Housing of a vertical axis with 100 mm of stroke. Three longer axes in the machine use the same slider and guide. Datum: x along the axis from its lower end, y across from the middle, z from the base.

- Slider: its middle stops 47 mm from the lower end and 51 mm from the upper. Inside it is 48 mm wide up to z = 51.5; a 26 mm neck leaves through the top and widens to 73 mm from z = 56.
- Guide rail 15 mm wide on z = 8, M3 holes every 40 mm from x = 19; screw axis at z = 38.
- End pieces, 73 mm wide: M4 at y = ±31, z = 6.5 and 46; 3 mm dowels at y = ±14, z = 4.5.
- Mounting plate: M6 screws at x = 74 and 174, y = ±25; 5 mm dowels at x = 24 and 154, y = 25, standing out 5 mm.
- 4.4 kg hangs 94 mm ahead of the guide.
- 60 a year.

Stroke and stopping room add up to 47 + 100 + 51 = 198 mm. The form is a constant channel, and the longer axes can share it, so a 6063 extrusion is right.

The channel is 73 x 55 mm. Its top slot is 28 mm wide, 1 mm clear of the neck on each side, and the 2.5 mm lips clear the slider by 1 mm too.

An extruded floor won't align a guide. I mill a seat 1 mm deep and 15.1 mm wide, so the rail can be pushed against one flank before its five M3 screws are tightened. Base and ends are milled as well.

The floor is 9 mm thick in the middle and 12 mm under the M6 holes, which gives two diameters of thread. The base has one round dowel hole and one 7 mm slot: together they aim the axis without fighting over the distance between the dowels. The outer sides have grooves for thin M4 nuts, 2.2 mm high; a full nut can be 3.2 mm, which is just the groove's depth, and may jam.

The part in CadQuery (millimetres):

```python
"""Z body."""

import cadquery as cq

PITCH = {3: 0.5, 4: 0.7, 5: 0.8, 6: 1, 8: 1.25}  # ISO coarse threads
CORE = {3: 2.5, 4: 3.3, 5: 4.2, 6: 5, 8: 6.8}
RUN_OUT = 2.5  # pitches of core hole under a blind thread
REAM_STOCK, REAM_ROOM = 0.2, 0.6  # left for the reamer, and drilled beyond it
FIT = 0.02  # a dowel's hole is so much under or over size
LEAD_IN = 0.4


def tapped(part, plane, spots, size, depth):
    """Cuts blind threaded holes, with their core holes, into a face."""
    face = part.copyWorkplane(cq.Workplane(plane))
    part = face.pushPoints(spots).hole(size, depth)
    face = part.copyWorkplane(cq.Workplane(plane))
    return face.pushPoints(spots).hole(CORE[size], depth + RUN_OUT * PITCH[size])


def reamed(part, plane, spots, d, depth):
    """Cuts blind dowel holes with a lead-in into a face."""
    face = part.copyWorkplane(cq.Workplane(plane))
    part = face.pushPoints(spots).cskHole(d, d + 2 * LEAD_IN, 90, depth)
    face = part.copyWorkplane(cq.Workplane(plane))
    return face.pushPoints(spots).hole(d - REAM_STOCK, depth + REAM_ROOM)


def both_sides(half):
    """An outline from its right half."""
    return [*half, *[(-u, v) for u, v in reversed(half)]]


def around(size):
    return (-size / 2, size / 2)


SIDES = (-1, 1)
AXIS_W, AXIS_H, AXIS_CHAMFER = 73, 55, 4
Z_STROKE = 100
Z_FAR_REST, Z_MOTOR_REST = 47, 51  # the slow axis needs less room to stop
Z_BODY = Z_STROKE + Z_FAR_REST + Z_MOTOR_REST
SLOT_HALF, LIP_T = 14, 2.5
BODY_FLOOR, SEAT_Z = 9, 8
GUIDE_W = 15
GUIDE_PITCH = 40
RAIL_SEAT = (-GUIDE_W / 2, GUIDE_W / 2 + 0.1)  # the rail is pushed against the first flank as it is screwed down
BASE_PITCH, BASE_BOSS = 50, 12  # two rows of M6 in the base
Z_BASE = (74, 174)
Z_PINS = (24, 154)
PIN_Y = BASE_PITCH / 2
PIN_DEEP = 6
PIN_SLOT = 7
END_SCREWS = [(side * 31, z) for side in SIDES for z in (6.5, 46)]
END_DOWELS = [(side * 14, 4.5) for side in SIDES]
BODY_HALF = [(35.5, 0), (36.5, 1), (36.5, 17.8), (34.7, 17.8), (34.7, 16.3), (31.5, 16.3), (31.5, 23.7), (34.7, 23.7), (34.7, 22.2), (36.5, 22.2),  # slot for M4 nuts
             (36.5, 32), (35.7, 32.5), (35.7, 33.5), (36.5, 34),  # seam
             (AXIS_W / 2, AXIS_H - AXIS_CHAMFER), (AXIS_W / 2 - AXIS_CHAMFER, AXIS_H), (SLOT_HALF, AXIS_H), (SLOT_HALF, AXIS_H - LIP_T),
             (25.5, AXIS_H - LIP_T), (25.5, 42), (32, 37), (32, 29), (28.5, 26), (28.5, BASE_BOSS), (20, BASE_BOSS), (17, BODY_FLOOR)]


def guide_spots(length):
    count = (length - 20) // GUIDE_PITCH + 1
    return [length / 2 + (k - (count - 1) / 2) * GUIDE_PITCH for k in range(count)]


length = Z_BODY

# planes that face out of the part
UNDERSIDE = cq.Plane.named("YX")  # its points are (y, x)
FAR_END = cq.Plane(origin=(0, 0, 0), xDir=(0, -1, 0), normal=(-1, 0, 0))
MOTOR_END = cq.Plane(origin=(length, 0, 0), xDir=(0, 1, 0), normal=(1, 0, 0))

body = cq.Workplane("YZ").polyline(both_sides(BODY_HALF)).close().extrude(length)

rail_seat = (
    cq.Workplane("XY", origin=(0, RAIL_SEAT[0], SEAT_Z))
    .box(length, RAIL_SEAT[1] - RAIL_SEAT[0], BODY_FLOOR - SEAT_Z, centered=False)
)
pin_slot = (
    cq.Workplane("XY", origin=(Z_PINS[1], PIN_Y, 0))
    .slot2D(PIN_SLOT, 5 + FIT)
    .extrude(PIN_DEEP)
)
body = body.cut(rail_seat).cut(pin_slot)

# base
body = (
    body.copyWorkplane(cq.Workplane(UNDERSIDE))
    .pushPoints([(y, x) for x in Z_BASE for y in around(BASE_PITCH)])
    .hole(6, BASE_BOSS)
)
body = reamed(body, UNDERSIDE, [(PIN_Y, Z_PINS[0])], 5 + FIT, PIN_DEEP)

# guide
body = (
    body.copyWorkplane(cq.Workplane(UNDERSIDE))
    .pushPoints([(0, x) for x in guide_spots(length)])
    .hole(3, SEAT_Z)
)

# screws and dowels of both ends
for end in (FAR_END, MOTOR_END):
    body = tapped(body, end, END_SCREWS, 4, 11)
    body = reamed(body, end, END_DOWELS, 3 - FIT, 6)

result = body
```
